Background: a rover's side frames are tied to a balancing lever by one rod on each side. The rods' length sets whether the body stands level.

Requirements:
- Joint centres are 488 mm apart when the body is level.
- Each end takes a bought male rod end with an M16 thread. The thread runs from 26 to 66 mm from the ball's centre and carries a lock nut 8 mm thick.
- The length must be adjustable by at least 5 mm either way, to take up welding tolerances.
- Push and pull of 2 kN in a storm, with shocks from driving.
- It moves in open air beside a wheel, at -25 °C.
- Four a year.

The rod is loaded only along its axis, so a plain tube will do. I saw thick-walled S235 tube, 22 mm outside with a 4 mm wall. Its 14 mm bore is the tapping size for M16, so each end is threaded without boring or welding in a bush.

The tube is 396 mm long. That leaves 46 mm from each end to the ball's centre, with 20 mm of thread engaged and room for the lock nut. The threads are 30 mm deep, so a rod end can be screwed in further to shorten the rod, or out by a few millimetres to lengthen it.

The weakest section is at the thread, where 3 mm of wall remains: 2000 N / 179 mm² = 11 MPa. Buckling is no concern either. Over 488 mm the tube would buckle only at about 84 kN, and it yields before that.

The part in build123d (millimetres):

```python
"""Balance rod."""

from functools import cache
from build123d import *

DOWN = (Align.CENTER, Align.CENTER, Align.MAX)


def face_at(z, way=1):
    """The plane of a face at height z that looks up (1) or down (-1)."""
    return Plane((0, 0, z), (1, 0, 0), (0, 0, way))


def bores(plane, points, diameter, depth):
    """Round holes from a face into the part that is being built."""
    with Locations(plane), Locations(*points):
        Cylinder(diameter / 2, depth, align=DOWN, mode=Mode.SUBTRACT)


def tube_section(outside, wall):
    with BuildSketch() as section:
        Circle(outside / 2)
        Circle(outside / 2 - wall, mode=Mode.SUBTRACT)
    return section.sketch


ROD_D = 22
ROD_WALL = 4
ROD_TUBE_L = 396
ROD_THREAD_L = 30


@cache
def make_balance_rod():
    with BuildPart() as rod:
        extrude(tube_section(ROD_D, ROD_WALL), ROD_TUBE_L)
        for plane in (face_at(0, -1), face_at(ROD_TUBE_L)):
            bores(plane, [(0, 0)], 16, ROD_THREAD_L)
    return rod.part


result = make_balance_rod()
```
